The crossbeam of a benchtop robot spans 640 mm between two uprights and guides a belt-driven carriage of 12.4 kg, 5 kg of it acting 180 mm in front of the rail seats. Measured from mid-length, the seats' plane and the height midway between the rails, it carries two rails 15 mm wide and 636 mm long at heights ±26, with M4 screws every 60 mm; each upright takes M5 screws at heights ±31, 5 and 33 mm back, and 5 mm dowels at heights ±22.5, 5 mm back. Between the rails runs a belt loop that needs 27 mm of width with its grip, and whose wheels and tensioner need 30 mm of depth; its motor (57 mm square, pilot 38.1, M4 on a 47.14 mm square) sits 289 mm to the left with its flange 38 mm back, and the idler 300.5 mm to the right on two M4 lock screws 16 mm apart, with 6 mm of adjustment. A home switch sits 257 mm to the left with its foot 30 mm back, on M3 screws at heights ±9.5, and its lead leaves to the rear. A cable chain lies on top at height 47, its foot on two M3 screws 259.5 mm to the left, 31 and 44 mm back. A strip 3 mm thick, flush with the top and partly under the chain, reaches 26.5 mm back; its M3 screws sit 19 mm back, 230 and 90 mm to the left and 40 and 150 mm to the right. A spacer of the motor's box screws into the back with M4, 245 mm to the left at height 20. The uprights end 74 mm behind the seats, and 300 beams are needed a year indoors.

Everything here runs along the length: two seats, a belt channel and a closed back. That is an extrusion, in 6063-T6, sawn to 640 mm. Both seats and their threads are milled in one set-up, so the rails lie in one plane.

The channel is 35 mm wide, which clears the 27 mm loop, and 30 mm deep. Its floor is 8 mm thick and takes the motor's flange from behind. Under the seats I leave 10 mm solid for the M4 threads. A 2.5 mm shoulder beside the lower rail sets its line.

Behind the floor lies a duct with walls of at least 6 mm. The top and bottom walls alone, 74 mm deep and 41 mm from the middle, give 2 x 6 x 74 x 41² = 1.5 million mm⁴. With 122 N at mid-span the beam sags about 0.006 mm in bending.

Notches in the back at both ends let the motor in and a key reach the tensioner's lock screws.

CAD program (CadQuery, mm):

```python
"""Beam. x runs to the left, y downward and z forward; the origin is at mid-length, midway between the rails, 24 mm in front of the seats."""

import math
import cadquery as cq

PITCH = {3: 0.5, 4: 0.7, 5: 0.8, 6: 1, 8: 1.25, 10: 1}  # M10 is a fine thread, not used here
CORE = {3: 2.5, 4: 3.3, 5: 4.2, 6: 5, 8: 6.8}
LEAD_IN = 0.4
PRESS = 0.02  # a reamed seat lies this far under its pin, a slip hole this far over


def grid(firsts, seconds):
    return [(a, b) for a in firsts for b in seconds]


def pair(half, middle=0):
    return (middle - half, middle + half)


def row(count, step, middle=0):
    return [middle + (k - (count - 1) / 2) * step for k in range(count)]


def shifted(pattern, a, b=0):
    return [(p + a, q + b) for p, q in pattern]


BASE_W = 640
WINDOW_R = 8
FLOOR_DEPTH, FLOOR_T = 30, 8
MOTOR_HOLES = grid(pair(23.57), pair(23.57))
PILOT_D = 38.1
PILOT_BORE = PILOT_D + 0.1
TENSION_SLOT_L = 11
TENSION_SLOT_W = 5
TENSION_HOLES = grid(pair(8), [0])
FLAG_REACH = 24
SWITCH_HOLES, SWITCH_LEAD_D = grid([0], pair(9.5)), 4.8
GUIDE_15 = dict(rail=(15, 12.5), block=(24, 34, 57), holes=(26, 26), screw=4, sunk=5.3, pitch=60)  # EG15
DATUM_H = 2.5  # the shoulder that a rail is set against
UPRIGHT_D = 100
UPRIGHT_Y = 428
X_TRAVEL = 500
X_LEVEL_Y = 430
X_MIDDLE_Z = 420
X_SEAT = -GUIDE_15["block"][0]
X_SINK = 24  # the belt runs in a channel behind the rails
BEAM_HALF, BEAM_WALL, CHANNEL_HALF, STRIP_T, STRIP_W = 44, 6, 17.5, 3, 50
BEAM_BACK = X_LEVEL_Y - UPRIGHT_Y - UPRIGHT_D
X_RAIL_V = pair(26)
X_RAIL_COUNT = 11
X_RAIL_HOLES = grid(row(X_RAIL_COUNT, GUIDE_15["pitch"]), X_RAIL_V)
X_GRIP_U = -17
X_KIT = dict(v=0, motor=289, idler=-300.5, grip=X_GRIP_U, switch=X_TRAVEL / 2 + X_GRIP_U + FLAG_REACH)
BEAM_PORTS = grid(pair(31), (-29, -57))
BEAM_DOWELS, BEAM_DOWEL_D = grid(pair(22.5), [-29]), 5
BEAM_NOTCHES = [(251, 31), (-272, 17)]  # in the back: the motor's and the tension screws'; from x outward, half height
STRIP_SCREWS = grid((230, 90, -40, -150), [-43])  # under the chain
BOX_SPACERS = [(-338, 420), (-245, 440)]
CHAIN_Y = 491.5
CHAIN_X = -232.5
CHAIN_FOOT_SCREWS = grid([-27], pair(6.5))


def face(body, way, level, pattern):
    """Places on a face that looks toward way; the pattern gives the other two coordinates in the order x, y, z."""
    k = "XYZ".index(way[1])
    normal = tuple((name == way[1]) * int(way[0] + "1") for name in "XYZ")
    plane = cq.Plane(origin=(0, 0, 0), normal=normal)
    points = [plane.toLocalCoords(cq.Vector(*p[:k], level, *p[k:])) for p in pattern]
    return body.copyWorkplane(cq.Workplane(plane)).pushPoints(points)


def tap(places, size, depth):
    """A blind thread, with the tap drill's hole two pitches deeper."""
    return places.cboreHole(CORE[size], size, depth, depth + 2 * PITCH[size])


def ream(places, d, depth):
    return places.cskHole(d, d + 2 * LEAD_IN, 90, depth)


def block(xs, ys, zs):
    """A box between two limits along each axis."""
    sizes = [max(span) - min(span) for span in (xs, ys, zs)]
    return cq.Workplane("XY", origin=(min(xs), min(ys), min(zs))).box(*sizes, centered=False)


def kit_holes(body, kit, floor=-FLOOR_DEPTH, wall=FLOOR_T):
    """What the floor of a belt axis needs: the motor's pilot and threads, the tension slots and the home switch's holes."""
    back = floor - FLOOR_T
    body = ream(face(body, "-Z", back, [(kit["motor"], kit["v"])]), PILOT_BORE, FLOOR_T + 0.5 * (wall > FLOOR_T))
    body = face(body, "-Z", back, shifted(MOTOR_HOLES, kit["motor"], kit["v"])).hole(4, wall)
    slots = (
        cq.Workplane("XY", origin=(0, 0, back))
        .pushPoints(shifted(TENSION_HOLES, kit["idler"], kit["v"]))
        .slot2D(TENSION_SLOT_L, TENSION_SLOT_W)
        .extrude(FLOOR_T)
    )
    body = body.cut(slots)
    body = face(body, "+Z", floor, shifted(SWITCH_HOLES, kit["switch"], kit["v"])).hole(3, FLOOR_T)
    return ream(face(body, "-Z", back, [(kit["switch"], kit["v"])]), SWITCH_LEAD_D, FLOOR_T)


def datum(guide, v, seat, side, width=3):
    """The shoulder beside a rail's seat."""
    edge = v + side * guide["rail"][0] / 2
    return block(pair(BASE_W / 2), (edge, edge + side * width), (seat - 1, seat + DATUM_H))


X_FLOOR = -FLOOR_DEPTH - X_SINK
CHAIN_FOOT_HOLES = [(-CHAIN_X - x, X_LEVEL_Y - CHAIN_Y - y) for x, y in CHAIN_FOOT_SCREWS]


def beam_profile():
    step, top, inner = -1 - STRIP_W, -BEAM_HALF - STRIP_T, BEAM_HALF - BEAM_WALL
    length = pair(BASE_W / 2)
    skin = (
        cq.Workplane("YZ")
        .polyline([(BEAM_HALF, X_SEAT), (CHANNEL_HALF, X_SEAT), (CHANNEL_HALF, X_FLOOR), (-CHANNEL_HALF, X_FLOOR), (-CHANNEL_HALF, X_SEAT), (-BEAM_HALF, X_SEAT),
                   (-BEAM_HALF, step), (top, step), (top, BEAM_BACK), (BEAM_HALF, BEAM_BACK)])
        .close()
        .extrude(BASE_W / 2, both=True)
    )
    skin = skin.edges("|X").edges("<Y").edges(">Z").fillet(0.8)
    skin = skin.edges("|X").edges("<Z").fillet(1)
    front = cq.selectors.BoxSelector((-BASE_W, -BEAM_HALF - 1, X_FLOOR - 1), (BASE_W, BEAM_HALF + 1, X_SEAT + 1))
    skin = skin.edges("|X").edges(front).fillet(0.5)
    body = skin.union(datum(GUIDE_15, X_RAIL_V[1], X_SEAT, 1))
    for s in (-1, 1):
        cell = block(length, (s * 21, s * (inner - 1)), (X_FLOOR + 2, X_SEAT - 10))
        body = body.cut(cell.edges("|X").fillet(0.5))
    duct = block(length, pair(inner), (BEAM_BACK + BEAM_WALL, X_FLOOR - FLOOR_T))
    return body.cut(duct.edges("|X").fillet(2))


part = beam_profile()
for start, half in BEAM_NOTCHES:
    notch = block((start, math.copysign(BASE_W, start)), pair(half), (BEAM_BACK, BEAM_BACK + BEAM_WALL))
    part = part.cut(notch.edges("|Z").fillet(WINDOW_R))
part = kit_holes(part, X_KIT, X_FLOOR, FLOOR_T + 2)
part = face(part, "+Z", X_SEAT, X_RAIL_HOLES).hole(4, 10)
for way, end in (("-X", -BASE_W / 2), ("+X", BASE_W / 2)):
    part = tap(face(part, way, end, BEAM_PORTS), 5, 12)
    part = ream(face(part, way, end, BEAM_DOWELS), BEAM_DOWEL_D - PRESS, 11)
part = face(part, "-Y", -BEAM_HALF, STRIP_SCREWS).hole(3, BEAM_WALL + 1)
part = tap(face(part, "-Y", -BEAM_HALF - STRIP_T, CHAIN_FOOT_HOLES), 3, 6)
part = face(part, "-Z", BEAM_BACK, [(-x, X_MIDDLE_Z - z) for x, z in BOX_SPACERS[1:]]).hole(4, BEAM_WALL)

result = part
```
